A hook hangs on this pin in the fork of a crane scale's link. From the middle of the pin, the fork's two cheeks reach from 5.5 to 13 mm on either side, with bores of 10.2 mm, and the hook's eye, a ring of 9 mm round section, bears near the middle with 4,450 N at the rated load and 6,700 N in overload, when no set is allowed. The pin must not slide out as the hook swings, yet a worn hook has to be replaceable in a workshop; it works in damp and dust, and 20,000 are needed a year.

The round eye touches the pin near its middle, so I take the load as a point. Each cheek carries 2,225 N at a lever of 9.25 mm, which in a 10 mm pin gives 2,225 x 9.25 / 98.2 = 210 MPa, and 315 MPa in overload. Hardened and tempered 42CrMo4 carries that bending easily and resists wear from the swinging eye, though the pin will bed in slightly at the point where the eye touches.

Circlips on both ends hold the pin and come off with pliers. Their grooves follow DIN 471 for a 10 mm shaft, 9.6 mm in diameter and 1.1 mm wide. They start 13.2 mm from the middle, which leaves 0.2 mm beside each cheek. A length of 33 mm leaves a 2.2 mm shoulder outside each groove, chamfer included.

The pin is a plain turned part, grooved and parted from bar in one chucking, then zinc plated. Chamfers of 0.5 mm lead it into the bores.

The model, in CadQuery:

```python
"""Clevis pin."""

import cadquery as cq

PIN_D = 10
LINK_W = 26
CLEVIS_L = 33
CLEVIS_CHAMFER = 0.5
GROOVE_D = 9.6
GROOVE_W = 1.1
GROOVE_AT = LINK_W / 2 + 0.2

pin = (
    cq.Workplane("XY")
    .circle(PIN_D / 2)
    .extrude(CLEVIS_L / 2, both=True)
    .faces("|Z")
    .edges()
    .chamfer(CLEVIS_CHAMFER)
)

groove = (
    cq.Workplane("XY")
    .workplane(offset=GROOVE_AT)
    .circle(GROOVE_D / 2 + 1)
    .circle(GROOVE_D / 2)
    .extrude(GROOVE_W)
)

result = pin.cut(groove).cut(groove.mirror("XY"))
```
